- Two clamping jobs on the same 35/40 mm pivot pin, one part for both:
  - on a bearing's inner ring, bore 35 mm, about 50 mm over its face. The pin ends 0.5 mm below that face;
  - on the back of a boss bored 40 mm, iron or aluminium. The pin ends 4 mm below.
- Each is pulled down by an M12 x 30 socket screw at 70 N m. Its head is 18 mm across and 12 high.
- Over the bearing, a closed cap leaves 20 mm above the ring's face. The outer ring, from 61 mm outward, must turn free.
- Eight in each robot, 2,400 a year.

One size can serve both places if it covers the 40 mm bore and still stays on the inner ring. At 49 mm it does both, well inside the turning outer ring.

The softer seat decides the contact. At 70 N m an M12 pulls about 70 / (0.2 x 0.012) = 29 kN. Inside the disc's chamfer the boss offers a ring from 40 to 48 mm, or 553 mm², so the pressure is 53 MPa, which cast aluminium bears.

The disc is 14 mm thick, with the head sunk 8 mm into it. Disc and head then rise 18 mm above the ring and clear the cap by 2 mm. Under the head 6 mm remain, which leaves the screw 20 mm of thread at the boss and more at the bearing. It is turned from 42CrMo4 bar and blackened.

CAD program (build123d, mm):

```python
"""Rod disc."""

import math
from collections import namedtuple
from build123d import *

Pivot = namedtuple("Pivot", "name number d D B eye pcd n m shank grams")
ROD = Pivot("Rod", 3207, 35, 72, 27, 112, 92, 4, 6, 48, 440)
DISC_T = 14
DISC_SEAT = 6
PIN_M = 12
CLEAR = {3: 3.4, 4: 4.5, 5: 5.5, 6: 6.6, 8: 9, 10: 11, 12: 13.5, 14: 15.5, 16: 17.5, 20: 22, 24: 26}


def outline(corners):
    """A face from corners (x, y) or (x, y, radius)."""
    points, edges, ends = [Vector(*c[:2]) for c in corners], [], []
    for k, corner in enumerate(corners):
        p = points[k]
        a, b = (points[k - 1] - p).normalized(), (points[(k + 1) % len(points)] - p).normalized()
        if len(corner) < 3:
            ends.append((p, p))
            continue
        half = math.radians(a.get_angle(b)) / 2
        ends.append((p + a * (corner[2] / math.tan(half)), p + b * (corner[2] / math.tan(half))))
        edges.append(Edge.make_three_point_arc(ends[-1][0], p + (a + b).normalized() * (corner[2] / math.sin(half) - corner[2]), ends[-1][1]))
    edges += [Edge.make_line(ends[k - 1][1], ends[k][0]) for k in range(len(ends)) if (ends[k - 1][1] - ends[k][0]).length > 1e-6]
    return facing_up(edges)


def facing_up(edges):
    face = Face(Wire(edges))
    return face if face.normal_at().Z > 0 else -face


Turned = namedtuple("Turned", "outer inner", defaults=((),))


def stepped(z, *steps, inside=False, lead=0.8):
    """Corners (r, z) of a row of diameters (d, up to z), with every outer edge chamfered."""
    way, corners = -1 if inside else 1, []
    for k, (d, end) in enumerate(steps):
        def corner(other, at, inward):
            if other and 0 < way * (d - other) < 0.5:
                return [(d / 2, at + 2 * inward)]
            size = lead if other is None else min(lead, way * (d - other) / 4)
            return [(d / 2 - way * size, at), (d / 2, at + inward * size)][::inward] if d and size > 0 else [(d / 2, at)]
        corners += corner(steps[k - 1][0] if k else None, z, 1) + corner(steps[k + 1][0] if k + 1 < len(steps) else None, end, -1)
        z = end
    return corners


def turn(profile):
    inner = profile.inner or [(0, profile.outer[0][1]), (0, profile.outer[-1][1])]
    revolve(Plane.XZ * outline([*profile.outer, *inner[::-1]]), Axis.Z)


def disc_profile(p):
    """It bears on a ring or boss and stays clear of the pin's end, so that its screw, at 70 N m, clamps them."""
    return Turned(stepped(0, (p.d + 14, DISC_T), lead=0.5), stepped(0, (CLEAR[PIN_M], DISC_SEAT), (20, DISC_T), inside=True, lead=0))


p = ROD

with BuildPart() as disc:
    turn(disc_profile(p))

result = disc.part
```
